Water leaves, re-enters and is drained from a rack chiller through three identical connections in its rear panel. Distances are from the panel's outer face.

- Outside: the customer screws in an R1/4 male fitting (ISO 7-1) with a spanner. Nobody can hold the connection from inside.
- Panel: 1.2 mm sheet, with a 16.3 mm round hole narrowed by two flats 14.7 mm apart. The next connection is 30 mm away.
- Inside: a rubber hose of 8 mm bore, in places wrapped in a foam sleeve of 26 mm diameter.
- Leaks at the hose joint must fall into a tray. The tray's inner wall is 21 mm in, and its rim lies 8 mm below the connection's axis.
- Flow is up to 4 L/min at about 1 bar, through a clear bore of at least 6 mm.
- The liquid is water or 20% glycol at 15 to 50 °C. It may touch no copper or aluminium.
- Quantity: 6,000 a year.

One turned piece joins the customer's thread to the hose, which leaves only the hose joint behind the panel. It is stainless 304, since copper alloys and aluminium are barred, and is cut from 19 mm hexagon bar. The hexagon stays on outside, so a second spanner can hold it.

The Rc1/4 thread and its relief take 12.5 mm of the 13 mm head. They end before the panel. Carried on into the shank, that bore would leave about 1 mm of wall at the flats.

The 16 mm shank takes an M16x1.5 nut from inside. Its flats, 14.5 mm apart, sit in the panel's keyed hole and stop it turning while the nut is tightened.

A 13 mm neck then carries the barb to 26 mm from the panel face, 5 mm past the tray's wall. The 26 mm sleeve hangs below the rim, so it needs that room too. Nut and washer slide on over the neck. The barb is 9 mm with a 10 mm bead, for the 8 mm hose, and the bore is 6.5 mm.

The part in OpenSCAD (millimetres):

```openscad
// Port.

$fn = 96;

HOSE_BORE = 8;
BARB_D = 9;
BARB_L = 18;
BARB_BEAD = 10;
BARB_BORE = 6.5;
PORT_HEX = 19;
PORT_OUT = 13;
PORT_D = 16;
PORT_FLATS = 14.5;
PORT_SHANK = 12;
PORT_NECK_D = 13;
PORT_REACH = 26;
RC_D = 13.157;
RC_TAPER = 1 / 16;
RC_DEEP = 10.5;
RC_RELIEF = 2;
RC_RUN = RC_DEEP + RC_RELIEF / 2;
RC_END_D = RC_D - RC_RUN * RC_TAPER;  // taper threads are drawn plain at the major diameter of their small end
eps = 0.01;

module rod(d, z0, z1) {
    translate([0, 0, z0]) cylinder(d = d, h = z1 - z0);
}

module hexagon(flats, z0, z1) {
    translate([0, 0, z0]) cylinder(r = flats / 2 / cos(30), h = z1 - z0, $fn = 6);
}

// An outline of [radius, height], revolved.
module turned(outline) {
    rotate_extrude() polygon(outline);
}

BARB = [
    [BARB_D / 2, 0],
    [BARB_D / 2, 10],
    [BARB_BEAD / 2, 12],
    [BARB_BEAD / 2, 13],
    [HOSE_BORE / 2, BARB_L]
];

module barb() {
    turned(concat([[0, 0]], BARB, [[0, BARB_L]]));
}

module head() {
    intersection() {
        hexagon(PORT_HEX, -PORT_OUT, 0);
        // 45 degree chamfer on the outer corners
        rod_r = PORT_HEX / 2;
        translate([0, 0, -PORT_OUT])
            cylinder(r1 = rod_r, r2 = rod_r + PORT_OUT + 1, h = PORT_OUT + 1);
    }
}

module shank() {
    intersection() {
        turned([
            [0, 0],
            [PORT_D / 2, 0],
            [PORT_D / 2, PORT_SHANK - 1],
            [PORT_D / 2 - 1, PORT_SHANK],
            [0, PORT_SHANK]
        ]);
        translate([-PORT_D, -PORT_FLATS / 2, -1])
            cube([2 * PORT_D, PORT_FLATS, PORT_SHANK + 2]);
    }
}

difference() {
    union() {
        head();
        shank();
        rod(PORT_NECK_D, PORT_SHANK, PORT_REACH);  // brings the hose over the tray
        translate([0, 0, PORT_REACH]) barb();
    }
    rod(BARB_BORE, -PORT_OUT - eps, PORT_REACH + BARB_L + eps);
    rod(RC_END_D, -PORT_OUT - eps, RC_DEEP + RC_RELIEF - PORT_OUT);
}
```
